A prosthetic leg has a rotary joint that locks in one position. Please design the sliding plunger that locks it.

All radii are from the joint's axis. The plunger slides in a radial 5 mm bore in the rotor, whose rim is at 20 mm; the bore's floor lies 4 mm beyond the axis. The housing around it reaches from 21 to 24.3 mm and has a matching 5 mm hole. When locked, the plunger's outer end is level with the housing's outside, where a button's pin holds it. Pressing the button drives it 3.7 mm inward, which must free the joint. Travel must end at 4 mm, to protect the spring.

The spring is 4.6 mm outside and 3.4 inside, stands on the bore's floor and is 14.3 mm long when locked.

The lock holds 50 N m. Sweat may get in. 300 a year.

At the gap between rotor and housing, 20.5 mm out, 50 N m becomes 2.4 kN. On a 4.96 mm pin that is 126 MPa of shear, which hardened 420 carries well. I turn the plunger, harden it to 50 HRC against wear at its edge, and grind it to 0.04 mm of clearance in the bores.

The body is 14 mm long. It fills the space from the spring's end at 10.3 mm to the housing's outside at 24.3, and 9.7 mm of it stay guided in the rotor while it's locked. Pressed in by 3.7 mm, its end lies at 20.6. The end is flat, so as the joint turns its edge, 2.08 mm off the plunger's centreline, swings at 20.7, which is 0.3 mm clear of the housing.

Behind the body a 3 mm stem runs inside the spring and keeps it straight. It is 10.3 mm long, so it meets the bore's floor after 4 mm of travel. A 0.4 mm chamfer helps the plunger find its hole.

CAD program (build123d, mm):

```python
"""Lock plunger. z points outward from the body's inner end, which lies 10.3 mm from the joint's axis when locked."""

from build123d import *

RUN = 0.04
HOUSING_R = 24.3
LOCK_D, LOCK_TRAVEL, LOCK_LONG, LOCK_FLOOR = 5, 3.7, 14, -4
LOCK_SPRING_LONG = HOUSING_R - LOCK_LONG - LOCK_FLOOR
LOCK_SPARE = 0.3


def profile(*steps):
    """Half section of a turned piece: corners (r, z) or (r, z, chamfer); a bare number between two corners is an arc's radius."""
    with BuildSketch(Plane.XZ, mode=Mode.PRIVATE) as sketch:
        with BuildLine():
            last, radius = steps[0][:2], 0
            for step in (*steps[1:], steps[0]):
                if not isinstance(step, tuple):
                    radius = step
                    continue
                RadiusArc(last, step[:2], radius) if radius else Line(last, step[:2])
                last, radius = step[:2], 0
        make_face()
        for r, z, size in (s for s in steps if isinstance(s, tuple) and len(s) == 3):
            chamfer(sketch.vertices().sort_by_distance((r, z, 0))[0], size)
    return sketch.sketch


r, stem = (LOCK_D - RUN) / 2, LOCK_TRAVEL + LOCK_SPARE - LOCK_SPRING_LONG
with BuildPart() as plunger:
    revolve(profile((0, stem), (1.5, stem, 0.2), (1.5, 0), (r, 0), (r, LOCK_LONG, 0.4), (0, LOCK_LONG)), Axis.Z)

result = plunger.part
```
